- Job: carry the lower pivot of a swinging finger frame in a hand trainer, and stop the swing at both ends.
- Datum: pivot axis at x = y = 0; z = 0 on top of the fixed flange that carries this part.
- Flange: 3 mm aluminium, free edge at x = -34, running back to x = -67. Beside the trainer's front foot its corner is cut off from (-67, 17) to (-46, -13), with a 22 mm radius at the latter. Fixing points at (-41, 10), (-54, 10) and (-41, -3), for 3.2 mm fasteners.
- Pivot: an M4 screw on the axis pulls a sleeve, 7.2 mm across at its end, up against the underside.
- Moving ear: 2 mm thick, from z = -4 to -2. Its straight edge lies on x = -10 at the start of the swing and on y = 10 after 90 degrees, where it begins at x = -13.
- Stop torque: 1.05 N m.
- A sensor holder is screwed on below, with a 2.2 mm screw along y at x = -22.25, z = -5.5.
- Indoors, damp hands; 60 a year.

The ear's edge lies on x = -10 at one end of the swing and on y = 10 at the other, so one tab can stop both. I bend it down from the plate with its end at x = -10 and its front face at y = 10. It is 16 mm wide and reaches z = -9, which also gives the sensor holder a face to sit on.

The ear touches the tab about 11 mm from the axis, where 1.05 N m is 95 N. Acting 4 mm below the plate's middle, it bends the tab by 380 N mm. After 90 degrees the ear meets only the last 3 mm of the tab's face, but even if just 5 mm of its width shares the load, that is 114 MPa. So 2 mm 5052-H32 is enough, and it bends well at a 2 mm inside radius.

The plate runs on past the bend line on both sides, so slots beside the tab free the bend. The outline is laser cut. The tab's hole lies near the bend and is drilled afterwards. The nose ends 13 mm beyond the pivot, with 12 mm corners. Anodising suits damp hands.

The model, in FreeCAD:

```python
"""Pivot plate."""

import FreeCAD as App
import Part
from FreeCAD import Vector
from math import cos, tan

SHEET = 2
RIVET_HOLE = 3.3
M4_CLOSE = 4.1
FLANGE_X, FLANGE_KNEE, FLANGE_TIP_X, FLANGE_TIP_R = -67, 17, -46, 22  # the flange is cut away beside the front foot
FLANGE_RIVETS = [(-41, 10), (-54, 10), (-41, -3)]  # x, y
STOP_EDGE = 10  # from the pivot axis to the straight edge of the moving ear, which meets the stop tab at both ends of the swing
PIVOT_R = 13
TAB_W, TAB_DROP, TAB_RELIEFS = 16, 9, (2.5, 6)  # stop tab, and the slots beside its bend
HOLDER_POST = 7.5
HOLDER_SCREW = (-STOP_EDGE - TAB_W + HOLDER_POST / 2, -5.5)  # x, z
TAPPING_CLEAR = 2.7


def outline(points):
    """A polygon of (x, y) or (x, y, corner radius)."""
    ats = [Vector(p[0], p[1], 0) for p in points]
    runs, edges = [], []
    for i, p in enumerate(points):
        at = ats[i]
        if len(p) == 2:
            runs.append([at])
            continue
        radius = p[2]
        into = (at - ats[i - 1]).normalize()
        out = (ats[(i + 1) % len(ats)] - at).normalize()
        half = into.getAngle(out) / 2
        crown = at + (out - into).normalize() * (radius * (1 / cos(half) - 1))
        reach = radius * tan(half)
        runs.append([at - into * reach, crown, at + out * reach])
    for a, b in zip(runs, runs[1:] + runs[:1]):
        if len(a) == 3:
            edges.append(Part.Arc(*a).toShape())
        edges.append(Part.LineSegment(a[-1], b[0]).toShape())
    return Part.Face(Part.Wire(edges))


tab_x0, tab_y, root = -STOP_EDGE - TAB_W, STOP_EDGE + SHEET / 2, STOP_EDGE - SHEET - 1
near, far = TAB_RELIEFS[0] - STOP_EDGE, tab_x0 - TAB_RELIEFS[1]

end = [(PIVOT_R, way * PIVOT_R, PIVOT_R - 1) for way in (-1, 1)]
reliefs = [(near, PIVOT_R, 2), (near, root - 1, 1), (-STOP_EDGE, root - 1, 1), (-STOP_EDGE, root + 0.5), (tab_x0, root + 0.5),
           (tab_x0, root - 2.5, 2.8), (far, root - 2.5, 2.8), (far, FLANGE_KNEE, 2)]  # the rear edge is notched for the tab's bend
plate = outline([(FLANGE_X, FLANGE_KNEE, 2), (FLANGE_TIP_X, -PIVOT_R, FLANGE_TIP_R), *end, *reliefs]).extrude(Vector(0, 0, SHEET))

# section of the tab in y and z, extruded along x
bend = 1.5 * SHEET
inner, outer = tab_y - SHEET / 2, tab_y + SHEET / 2
tab = outline([(root + 0.5, 0), (inner, 0, bend - SHEET / 2), (inner, -TAB_DROP),
               (outer, -TAB_DROP), (outer, SHEET, bend + SHEET / 2), (root + 0.5, SHEET)]).extrude(Vector(0, 0, TAB_W))
tab.Placement = App.Placement(Vector(tab_x0, 0, 0), App.Rotation(Vector(1, 1, 1), 120))
plate = plate.fuse(tab).removeSplitter()

holes = [Part.makeCylinder(M4_CLOSE / 2, SHEET + 2, Vector(0, 0, -1))]
holes += [Part.makeCylinder(RIVET_HOLE / 2, SHEET + 2, Vector(x, y, -1)) for x, y in FLANGE_RIVETS]
holes.append(Part.makeCylinder(TAPPING_CLEAR / 2, SHEET + 2, Vector(HOLDER_SCREW[0], STOP_EDGE - 1, HOLDER_SCREW[1]), Vector(0, 1, 0)))

result = plate.cut(holes)
Part.show(result)
```
